This is the sliding key of a finger exerciser, 500,000 a year, one of a row at 20.5 mm pitch. Heights are from the top of the housing's 1.6 mm roof. The key drops in from above through a mouth 11.4 mm square, with bays 6.8 mm wide front and back that make it 12.8 mm deep; ribs below continue the square, widening half a degree a side, but leave the bays open: under the roof there is room front and back to 7.2 mm from the key's axis, over a width of 6.2 mm. It must then stay in, and travel 13 mm. A spring, 8.5 mm outside and 6.5 mm inside, pushes up on it at 15.5 mm when raised, with 21 N, rising to 38 N when pressed. A nut below may reach up to -25.3 mm. On top, at 18 mm, sits a soft pad with a plug 14 x 11 mm and 1 mm deep, and a 4 mm peg whose 6 mm head grips 2.3 mm below the pad's face. The key also meets a 150 N squeeze when down, a 50 N sideways push when raised, and sudden release.

Head and stem are one ABS injection moulding. Two slides form the stem, so it can be parallel, and a core pin forms the 8.8 mm bore for the spring.

The head is 19.2 mm wide, leaving 1.3 mm to its neighbour. The stem is 26.5 mm long: 12 mm of it stays guided when raised, and it stops 0.3 mm above the highest nut when two heels under the head land on the roof.

Two tabs, 1.2 mm thick and 6.6 mm long, hold the key in. They lean out to catch 0.7 mm under the roof, and are strained by about 2.9% on the way in. They point upward, so the stop load presses on their ends and does not unhook them.

Their slots leave two legs, 7 mm wide, above a closed foot 3.8 mm high. Slot corners of 1 and 2 mm radius ease the stress there. Sudden release, which no buffer softens, and the sideways push still need testing.

The model, in FreeCAD:

```python
"""Plunger. Head and hollow stem in one, which snaps into the housing from above. Origin: the middle of the head's underside."""

import FreeCAD as App
import Part
from FreeCAD import Vector
from math import radians, tan

STEM_OUT = 14.5
STROKE, NUT_TRAVEL = 13, 6  # they leave 12 mm of a raised key in its guide
DRAFT = 0.5
PALM_H = 8.6
DOT_H = 0.4
FLANGE_T = 2
WINDOW_H = 12
RECESS_H = 1
HOUSING_H = 22.5
WALL = 1.6
SMALL_EDGE = 0.3
GUIDE_PLAY = 0.1
HEAD_W, HEAD_T, HEAD_CORNER, HEAD_TOP_EDGE, HEAD_LOWER_EDGE = 19.2, 3.5, 3.5, 1, 1.5
STEM_W, STEM_RIB_W, STEM_CORNER, STEM_EDGE = 11.2, 6.6, 1.4, 0.4
HEAD_D, HEEL_D, STEM_D, STEM_RIB_D = 16.2, 15, 11.2, 12.6
BORE_D, CEILING_Z, FOOT_GAP = 8.8, 1, 0.3  # the foot stays so far above the highest nut
BARB, TAB_W, TAB_T, TAB_L, TAB_GAP, TAB_ROOT = 0.7, 6.2, 1.2, 6.6, 0.9, 0.2  # the upper stop
TAB_INSET = 0.4  # a tab's root lies behind the rib's face, which keeps its strain under 3 % on the way in
LEG_D, SLOT_LOWER_R, SLOT_UPPER_R = 7, 1, 2  # the stem's two legs between the tabs' slots
PAD_CORNER = 2.5
PLUG_W = 14
PLUG_D = 11
PLUG_H = 1
PEG_D = 4
NUT_T = 4.2
BASE_Z = DOT_H + PALM_H
NUT_Z = BASE_Z + FLANGE_T - RECESS_H
HOUSING_Z = BASE_Z + FLANGE_T + WINDOW_H
HEAD_Z = HOUSING_Z + HOUSING_H + STEM_OUT
STEM_L = HEAD_Z - STROKE - (NUT_Z + NUT_T + NUT_TRAVEL + FOOT_GAP)
TAB_Y, TAB_Z = STEM_RIB_D / 2 - TAB_INSET - TAB_T, -STEM_OUT - WALL - TAB_L  # a tab's root in the plunger
SLOT_TOP = TAB_Z + TAB_L + TAB_GAP


def lean(height, angle=DRAFT):
    """How far a drafted wall moves in over its height."""
    return height * tan(radians(angle))


def rounded_block(width, depth, height, corner):
    """A block on the XY plane with round upright edges."""
    block = Part.makeBox(width, depth, height, Vector(-width / 2, -depth / 2, 0))
    return block.makeFillet(corner, [e for e in block.Edges if e.BoundBox.ZLength > height / 2])


def stem():
    """The stem of a plunger with its two ribs."""
    ribs = rounded_block(STEM_RIB_W, STEM_RIB_D, STEM_L, STEM_EDGE)
    body = rounded_block(STEM_W, STEM_D, STEM_L, STEM_CORNER).fuse(ribs)
    return body.translated(Vector(0, 0, -STEM_L))


def tab():
    """The plunger's rear tab. It leans out and meets the housing's roof end on, so that load cannot unhook it."""
    out = TAB_INSET + GUIDE_PLAY + BARB
    points = [
        Vector(-TAB_W / 2, y, z)
        for y, z in [
            (-SMALL_EDGE, -TAB_T),
            (TAB_T + SMALL_EDGE, -TAB_T),
            (TAB_T + SMALL_EDGE, 0),
            (TAB_T, 0),
            (TAB_T + out, TAB_L),
            (out, TAB_L),
            (0, 0),
            (-SMALL_EDGE, 0),
        ]
    ]
    body = Part.Face(Part.makePolygon(points + points[:1])).extrude(Vector(TAB_W, 0, 0))
    root = []
    for edge in body.Edges:
        middle = edge.CenterOfMass
        if abs(middle.x) < 1 and -0.1 < middle.y < TAB_T + 0.1 and abs(middle.z) < 0.1:
            root.append(edge)
    return body.makeFillet(TAB_ROOT, root)


def tab_slots():
    """The plunger's two slots. Their round corners lead the stop's load and side loads into the legs."""
    slot = Part.makeBox(2 * STEM_W, STEM_D, SLOT_TOP - TAB_Z, Vector(-STEM_W, LEG_D / 2, TAB_Z))
    lower = [e for e in slot.Edges if e.BoundBox.XLength > STEM_W and e.BoundBox.ZMax < TAB_Z + 0.01]
    slot = slot.makeFillet(SLOT_LOWER_R, lower)
    upper = [e for e in slot.Edges if e.BoundBox.XLength > STEM_W and e.BoundBox.ZMin > SLOT_TOP - 0.01]
    slot = slot.makeFillet(SLOT_UPPER_R, upper)
    return slot.fuse(slot.mirror(Vector(0, 0, 0), Vector(0, 1, 0)))


strut, slots = tab().translated(Vector(0, TAB_Y, TAB_Z)), tab_slots()
head = rounded_block(HEAD_W, HEAD_D, HEAD_T, HEAD_CORNER)
head = head.makeFillet(HEAD_TOP_EDGE, [e for e in head.Edges if e.BoundBox.ZMin > HEAD_T - 0.01])
head = head.makeFillet(HEAD_LOWER_EDGE, [e for e in head.Edges if e.BoundBox.ZMax < 0.01])
plunger = head.fuse(stem())
# The head lands on the housing with two heels, which end the stroke above the highest nut
heels = Part.makeBox(
    STEM_RIB_W,
    HEEL_D,
    STEM_OUT - STROKE + HEAD_LOWER_EDGE,
    Vector(-STEM_RIB_W / 2, -HEEL_D / 2, STROKE - STEM_OUT),
)
plunger = plunger.fuse(heels).removeSplitter()
# Two slots above a closed foot, with a tab in each
plunger = plunger.cut(slots).fuse(strut).fuse(strut.rotated(Vector(0, 0, 0), Vector(0, 0, 1), 180))
plunger = plunger.removeSplitter()
# The spring's bore with its lead-in
bore = Part.makeCone(
    BORE_D / 2 + lean(STEM_L + CEILING_Z), BORE_D / 2, STEM_L + CEILING_Z, Vector(0, 0, -STEM_L)
)
plunger = plunger.cut(bore).removeSplitter()
mouth = min((e for e in plunger.Edges if e.isClosed()), key=lambda e: e.CenterOfMass.z)
plunger = plunger.makeChamfer(SMALL_EDGE, [mouth])
# Seat of the finger pad, and the hole for its peg
seat_z = HEAD_T - PLUG_H
sink_r = PEG_D / 2 + SMALL_EDGE
sink_h = sink_r / tan(radians(82 / 2))
plunger = plunger.cut(rounded_block(PLUG_W, PLUG_D, PLUG_H, PAD_CORNER).translated(Vector(0, 0, seat_z)))
plunger = plunger.cut(Part.makeCylinder(PEG_D / 2, HEAD_T))
plunger = plunger.cut(Part.makeCone(0, sink_r, sink_h, Vector(0, 0, seat_z - sink_h)))

result = plunger.removeSplitter()
Part.show(result)
```
